Housing for the works of a motorised pipette, 3,000 a year. Heights are from the nozzle's end, widths from its axis.

- Behind: a 1.5 mm metal jacket, which also covers both sides from 74.3 up, then the mount, 14 behind the axis. Its 3 mm pins at 152 and 235 reach 2.5 into the body. M3 screws enter at (±6, 210) and (0, 142), where the jacket has 9 mm holes and the mount's face has pockets 8.6 wide and 2 deep.
- Front: a flat cover 12 ahead of the axis. Its screw bosses reach back to 2.5 ahead of the axis, and its tongues close the openings in front of sleeve and socket. M2 screws at (±14, 111) and (±14, 220) clamp jacket, body and cover together.
- Air chamber: flange 37 wide, top at 91, screws at ±16.2, heights 83.5 and 96.5. Tips push it up with 45 N, 85 at a stall.
- Actuator plate: top at 185.5, screws at ±13.5. It pushes up with 60 N.
- Two circuit boards, centred at 242.5 and 263, with screws at (±11, 237.5) and (±14.5, 256).
- A 13.2 mm sleeve leaves below, a ribbon socket above.

Outside at most 46 wide, between heights 65 and 280. Wiped with alcohol.

So many seats in one thin housing, 3,000 times a year, call for moulding. ABS is stiff enough and takes brass inserts well.

The body is a tray, 42 mm wide with 2 mm walls, open to the front. Ribs, bosses and seats all draw along one axis with 0.6° of draft. The openings for sleeve and socket are notches in the rim, so they need no slides. The lower 8 mm widen to a cap of 45.4 mm, flush with the jacket.

Screws in plastic should not carry the upward forces. The chamber's flange therefore bears on two shoulders, each braced by a rib that reaches 14 mm up from the flange. At 85 N the pressure on them is about 1 MPa. A second pair takes the actuator's thrust.

For the mount's pins there is a hole above the lower screw and a slot at 235, so that shrinkage between them does no harm. Three 8 mm bosses on the back hold M3 inserts, tied to the walls by ribs.

The part in build123d (millimetres):

```python
"""Single body. A tray that carries the works. Its square lower end is a cap that stands flush with the jacket.

x is the width from the nozzle's axis, y the height above the nozzle's end. z runs forward from the tray's back, so the axis lies at z = 12.5."""

import math
from collections import namedtuple
from build123d import *

LEFT, RIGHT = SIDES = (-1, 1)
REAR, FRONT = ENDS = (-1, 1)
Z = Vector(0, 0, 1)
CLEAR = {2: 2.4, 3: 3.4, 4: 4.5, 5: 5.5}
DOWEL_D = 3
DOWEL_L = 10
WALL, DRAFT, SHUT_OFF, PLAY = 2, 0.6, 4, 0.2  # of mouldings; the second angle is for faces where steel shuts on steel
OVERRUN = 1  # from the end of the plunger's travel to its hard stop
BAR = 6
SEAM = 0.5
MOUNT_Y = (31, 56)
CHEEK_T = 6
MOUNT_SPACING = 34
PIPETTE_T, PIPETTE_Y = 2 * MOUNT_Y[0] - MOUNT_SPACING, (66, 276)
BODY_HALF = 21
JACKET_T = 1.5
CAP_L = 8
PIPETTE_HALF, AXIS_Z, RIM_Z = BODY_HALF + PLAY + JACKET_T, PIPETTE_T / 2 - JACKET_T, PIPETTE_T - JACKET_T - WALL
INSERTS, INSERT_BOSS_D, INSERT_BOSS_H = [(-6, 210), (6, 210), (0, 142)], 8, 2  # symmetric, so that the same body fits a left or a right mount
PIPETTE_DOWEL_Y, DOWEL_PLAY, DOWEL_SLOT = (152, 235), 0.08, 0.8  # the mount's dowels enter a hole and a slot, which their draft narrows to 0.03 of play
PILLARS, PILLAR_D, PILLAR_Z = [(side * 14, y) for y in (111, 220) for side in SIDES], 5.6, 15  # screws from the back draw jacket, body and cover together
FLANGE_LEVEL = (88, 91)
FLANGE_HALF = 18.5
EAR_EDGE = 2.3
EAR_Y = (83.5, 96.5)
EAR_Z = (AXIS_Z, 15.5)
RIB_T, BRACE_L, FLOOR_RIB_H = 1.5, 14, 5.5
YOKE_TOP = 142
SHAFT_NUT_H = 1.5
NOSE_Y = YOKE_TOP + SHAFT_NUT_H + OVERRUN
NOSE_L = 41
ACTUATOR_L = 38
NEMA_8 = 20
ACTUATOR_Y = (NOSE_Y + NOSE_L, NOSE_Y + NOSE_L + ACTUATOR_L)
WING_Z = (AXIS_Z - 2, AXIS_Z + 2)
WING_SCREW_X = 13.5
SLEEVE_D = 13.2
SWITCH_BOARD_Y = 242.5
SWITCH_BOARD_HOLES = [(-11, -5), (11, -5)]
LUG_Z = 8
PIPETTE_BOARD_Y = 263
PIPETTE_BOARD_HOLES = [(-14.5, -7), (14.5, -7)]
Notch = namedtuple("Notch", "y half opening")  # in an end wall: its half width at the rim, and the heights between its floor and the cover's tongue
NOTCHES = [Notch(PIPETTE_Y[0] + WALL / 2, 7.7, [AXIS_Z + end * (SLEEVE_D / 2 + PLAY) for end in ENDS]), Notch(PIPETTE_Y[1] - WALL / 2, 12.5, (LUG_Z + 1, 15.5))]  # for the sleeve, and the ribbon's JST PH socket
Bore = namedtuple("Bore", "at along d depth tap thread sink blind ream", defaults=(0, 0, 0, False, False))


def through(d, point, along, depth, **more):
    return Bore(Vector(point), along, d, depth, **more)


def at(point, along=Z, x=None):
    return Plane(origin=Vector(point), z_dir=along, x_dir=x).location


def mid(span):
    return (span[0] + span[1]) / 2


def size(span):
    return abs(span[1] - span[0])


def both(half):
    return (-half, half)


def rod(d, start, length, along=Z, mode=Mode.ADD, end_d=None):
    with Locations(at(Vector(start) + along * length / 2, along)):
        if end_d is None:
            Cylinder(d / 2, length, mode=mode)
        else:
            Cone(d / 2, end_d / 2, length, mode=mode)


def lean(height):
    return height * math.tan(math.radians(DRAFT))


def boss(d, start, length, along=Z, mode=Mode.ADD):
    """A moulded pin or cored hole, d at its root."""
    rod(d, start, length, along, mode, d - 2 * lean(length))


def rib(xs, ys, z, height, mode=Mode.ADD):
    """A moulded rib or cored notch, at its root's size; it hangs down if the height is negative."""
    with BuildSketch(Plane.XY.offset(z)) as root:
        with Locations((mid(xs), mid(ys))):
            Rectangle(size(xs), size(ys))
    extrude(root.sketch, amount=height, taper=DRAFT, mode=mode)


def rounded_rib(xs, ys, z, height, radius, mode=Mode.ADD):
    """The outside or the room of a moulded cup: all edges are rounded but those at its root."""
    with BuildPart() as shape:
        rib(xs, ys, z, height)
        fillet([edge for edge in shape.edges() if abs(edge.center().Z - z) > radius], radius)
    add(shape.part, mode=mode)


def patch(us, vs, radius=0, mode=Mode.ADD):
    with Locations((mid(us), mid(vs))):
        if radius:
            RectangleRounded(size(us), size(vs), radius, mode=mode)
        else:
            Rectangle(size(us), size(vs), mode=mode)


EAR_X = FLANGE_HALF - EAR_EDGE
EAR_THICK = {y: size(EAR_Z) - 2 * lean(min(abs(y - face) for face in FLANGE_LEVEL)) for y in EAR_Y}
EAR_HOLES = [through(CLEAR[2], (x, y, mid(EAR_Z) + t / 2), -Z, t) for y, t in EAR_THICK.items() for x in both(EAR_X)]  # through the drafted ears by which the chamber is screwed to the body
BOARD_SCREWS = [(x, y + SWITCH_BOARD_Y) for x, y in SWITCH_BOARD_HOLES] + [(x, y + PIPETTE_BOARD_Y) for x, y in PIPETTE_BOARD_HOLES]
WING_HOLES = [through(CLEAR[2], (x, ACTUATOR_Y[0] - BAR / 2, WING_Z[1]), -Z, size(WING_Z)) for x in both(WING_SCREW_X)]


def body_notches():
    with BuildPart() as notches:
        for notch in NOTCHES:
            with BuildSketch(Plane.XY.offset(RIM_Z)):
                patch(both(notch.half), [notch.y + y for y in both(1.5 * WALL)])
            extrude(amount=notch.opening[0] - RIM_Z, taper=SHUT_OFF)
    return notches.part


(bottom, top), cap_depth = PIPETTE_Y, RIM_Z + JACKET_T
with BuildPart() as tray:
    rounded_rib(both(PIPETTE_HALF), (bottom, top), RIM_Z, -cap_depth, 1.5 * WALL)
    rib(both(2 * PIPETTE_HALF), (0, bottom + CAP_L), RIM_Z, -cap_depth, Mode.INTERSECT)
    rounded_rib(both(BODY_HALF), (bottom + WALL, top), RIM_Z, -RIM_Z, WALL)
    rounded_rib(both(PIPETTE_HALF - WALL), (bottom + WALL, bottom + CAP_L - WALL), RIM_Z, WALL - cap_depth, WALL / 2, Mode.SUBTRACT)
    rounded_rib(both(BODY_HALF - WALL), (bottom + 1.5 * WALL, top - WALL), RIM_Z, WALL - RIM_Z, WALL / 2, Mode.SUBTRACT)
    add(body_notches(), mode=Mode.SUBTRACT)
    thrust = ACTUATOR_Y[0] - lean(WING_Z[0] - WALL)
    for side, wing in zip(SIDES, WING_HOLES):
        by_wall, by_motor = (side * (EAR_X - 2.2), side * (FLANGE_HALF + 1)), (side * (NEMA_8 / 2 + 1), side * (BODY_HALF - 1))
        # braced shoulders: one takes the force of pressing tips on, the other the actuator's thrust
        for xs, x, y, high in ((by_wall, EAR_X, FLANGE_LEVEL[1], AXIS_Z - PLAY), (by_motor, WING_SCREW_X, thrust, WING_Z[1])):
            rib(xs, (y, y + RIB_T), WALL, high - WALL)
            rib([side * x + u for u in both(RIB_T / 2)], (y + 1, y + BRACE_L), WALL, high - WALL)
        rib(by_motor, [INSERTS[0][1] + v for v in both(RIB_T / 2)], WALL, AXIS_Z - WALL)  # these and the cross ribs tie the inserts to the walls
        rib(both(BODY_HALF - 1), [INSERTS[2][1] + side * INSERT_BOSS_D / 2 + v for v in both(RIB_T / 2)], WALL, FLOOR_RIB_H)
        seat = wing.at - Z * wing.depth
        boss(4.8, (seat.X, seat.Y, WALL), seat.Z - WALL)
        boss(1.8, seat, seat.Z - WALL, -Z, Mode.SUBTRACT)
        for h in EAR_HOLES[side > 0::2]:
            seat = h.at - Z * h.depth
            rib(by_wall, [seat.Y + v for v in both(EAR_EDGE)], WALL, seat.Z - WALL)
            boss(1.8, seat, seat.Z - WALL, -Z, Mode.SUBTRACT)
    for x, y in PILLARS:
        boss(PILLAR_D, (x, y, WALL), PILLAR_Z - WALL)
        rib((x, math.copysign(BODY_HALF - 1, x)), [y + v for v in both(RIB_T / 2)], WALL, PILLAR_Z - WALL)
        boss(CLEAR[2] + 0.4, (x, y, 0), PILLAR_Z, Z, Mode.SUBTRACT)
    for x, y in BOARD_SCREWS:
        boss(4.6, (x, y, WALL), LUG_Z - WALL)
        boss(1.8, (x, y, LUG_Z), LUG_Z - WALL, -Z, Mode.SUBTRACT)
    for x, y in INSERTS:
        boss(INSERT_BOSS_D, (x, y, 0), JACKET_T + INSERT_BOSS_H, -Z)
        rod(4, (x, y, WALL), WALL + JACKET_T + INSERT_BOSS_H, -Z, Mode.SUBTRACT)
    deep = DOWEL_L - CHEEK_T - JACKET_T + SEAM
    for y, stretch in zip(PIPETTE_DOWEL_Y, (0, DOWEL_SLOT)):
        boss(6.4 + stretch, (0, y, WALL), deep + RIB_T - WALL)
        with BuildSketch(), Locations((0, y)):
            if stretch:
                SlotCenterToCenter(stretch, DOWEL_D + DOWEL_PLAY, rotation=90)
            else:
                Circle((DOWEL_D + DOWEL_PLAY) / 2)
        extrude(amount=deep, taper=DRAFT, mode=Mode.SUBTRACT)

result = tray.part
```
